A torch column stands at right angles to a sleeve on a welding positioner. Your part links the two; it slides and turns in the sleeve and is locked there by the end of one M8 bolt.

Take the crossing of sleeve axis and column axis as datum. With the arm pushed in, the sleeve runs from 42 to 146 mm along its axis; its bore is 25.4 mm. The arm must pull out by 105 mm and still fill the sleeve. The column's foot sits 81.8 mm up the column axis: a collar 32 mm across, with a 16.7 mm pilot, 14 long, pointing back at you.

Allow a 100 N shove at the column's far end, 395 mm from the sleeve axis. The arm is moved by hand daily, near spatter. 300 a year.

Slide, turn and change direction: one bent tube does all three. I use 25 mm S235 tube with a 4 mm wall, which runs in the 25.4 mm sleeve as it comes.

The shove bends it with 100 N × 395 mm = 40 N m. The tube's section modulus is 1.2 cm³, so that is 33 MPa. The 4 mm wall also leaves a 17 mm bore, which takes the column foot's pilot and so centres the foot for welding.

The bend has a 42 mm centreline radius, so it begins just where the sleeve ends and the arm pushes fully home. That is 1.7 times the diameter, tight enough to need a mandrel. The long leg ends 253 mm from the column axis: 146 for the sleeve, 105 for the pull, and 2 to spare. Black paint covers it.

CAD program (CadQuery, mm):

```python
"""Bent arm."""

import cadquery as cq

BEAM_H = 40
BEAM_Y = -217
BEAM_OUT = BEAM_Y - BEAM_H / 2
SLEEVE_D = 32
SLEEVE_GAP = 0.8
ARM_D, ARM_WALL, ARM_R, ARM_END, ARM_TOP = 25, 4, 42, 153, -172
ARM_Y = BEAM_OUT - SLEEVE_GAP - SLEEVE_D / 2  # the sleeve's axis; ARM_TOP is the column's foot, from the same zero
COLUMN_X = -100
ARM_RUN, ARM_RISE = ARM_END - COLUMN_X, ARM_TOP - ARM_Y

path = (
    cq.Workplane("XY")
    .moveTo(ARM_RUN, 0)
    .lineTo(ARM_R, 0)
    .tangentArcPoint((0, ARM_R), relative=False)
    .lineTo(0, ARM_RISE)
)

arm = (
    cq.Workplane("YZ", origin=(ARM_RUN, 0, 0))
    .circle(ARM_D / 2)
    .circle(ARM_D / 2 - ARM_WALL)
    .sweep(path)
)

result = arm
```
